In a subsea gripper, one piston works two fingers through a sliding block. Please design the block. Build rate: 24 a year.

The piston rod ends in an M12 stud, 16 mm long, on the gripper's axis. It pulls with up to 30 kN to close the fingers and moves 15 mm. Behind the block is a plate, 10 mm thick, with a 36 mm hole, into which its rear end must reach. With the fingers shut, the plate's front lies 26.5 mm behind the crank pins, and the rod's shoulder, where the stud begins, 34 mm behind them.

On each side a bronze shoe, 18 mm along the axis, 17 mm across and 44 mm high, carries a crank pin. The pins lie 13 to 14.5 mm from the axis and shift across as the cranks turn, so the shoes must slide sideways. The block runs between ears 47 mm apart and links 45 mm apart. Seawater and grit.

Each shoe needs a slot open to the side, so the block becomes an H: two slots 18.1 mm wide with a web between them. The web takes the whole pull. At 8.4 mm thick and 44 mm high it sees 30 kN / 370 mm² = 81 MPa.

The bar in front of the slots is 15 mm thick. Each half carries 15 kN up to 10.3 mm from the web, which bends it at 94 MPa. Stainless 316 yields at about 205 MPa and stands the seawater.

The body is 46 mm wide, with 0.5 mm to each ear, so the ears stop it turning while the piston is screwed in. Its rear end narrows to a nose 22 mm square, 31 mm over the corners, which enters the 36 mm hole. The M12 thread starts there.

It is milled from bar in three clampings: one from each side, for that side's slot and half the depth of the side profile, and one on end for the thread. Milled from the side, the slots get the square inner corners that the shoes need; an end mill from above would leave them round.

CAD program (FreeCAD, mm):

```python
"""Crosshead."""

import FreeCAD as App
import Part
from FreeCAD import Vector

X = Vector(1, 0, 0)
Z = Vector(0, 0, 1)
PITCH = {3: 0.5, 4: 0.7, 5: 0.8, 6: 1, 8: 1.25, 10: 1.5, 12: 1.75, 16: 2, 20: 2.5, 24: 3, 30: 3.5}
FINGER_W = 44
GRIP_NOSE = 34
GRIP_THREAD = (12, 16)
SHOE, CROSSHEAD_WEB, CROSSHEAD_HALF = (18, 17), 4.2, 23  # each crank pin turns in a bronze shoe that slides in the crosshead


def outline(points):
    """A closed outline through the points."""
    return Part.Face(Part.makePolygon([*points, points[0]]))


def holes(shape, points, d, depth, along=Z):
    return shape.cut([Part.makeCylinder(d / 2, depth, Vector(*p), along) for p in points])


def tapped(shape, points, m, depth, along=Z):
    """Blind threads, each with its core hole three pitches deeper."""
    shape = holes(shape, points, m, depth, along)
    return holes(shape, points, core_drill(m), depth + 3 * PITCH[m], along)


def core_drill(m):
    return round(m - PITCH[m] + 0.001, 1)


w, h, nose, wide = SHOE[0] / 2 + 0.04, FINGER_W / 2, 11, CROSSHEAD_HALF
half = [(-GRIP_NOSE, nose), (10 - GRIP_NOSE, nose), (10 - GRIP_NOSE, wide), (-w, wide), (-w, CROSSHEAD_WEB), (w, CROSSHEAD_WEB), (w, wide), (24, wide)]
side = [(-GRIP_NOSE, nose), (10 - GRIP_NOSE, nose), (-14, h), (24, h)]

plan = [*half, *((x, -y) for x, y in reversed(half))]
p = outline([Vector(x, y, -h) for x, y in plan]).extrude(Vector(0, 0, 2 * h))

profile = [*side, *((x, -z) for x, z in reversed(side))]
flanks = outline([Vector(x, -wide, z) for x, z in profile]).extrude(Vector(0, 2 * wide, 0))
corners = [
    e for e in flanks.Edges
    if abs(e.CenterOfMass.x - (10 - GRIP_NOSE)) < 1e-3 and abs(abs(e.CenterOfMass.z) - nose) < 1e-3
]
flanks = flanks.makeFillet(6.5, corners)

p = p.common(flanks).removeSplitter()
p = tapped(p, [(-GRIP_NOSE, 0, 0)], GRIP_THREAD[0], GRIP_THREAD[1] + 1.5, X)

result = p.removeSplitter()
Part.show(result)
```
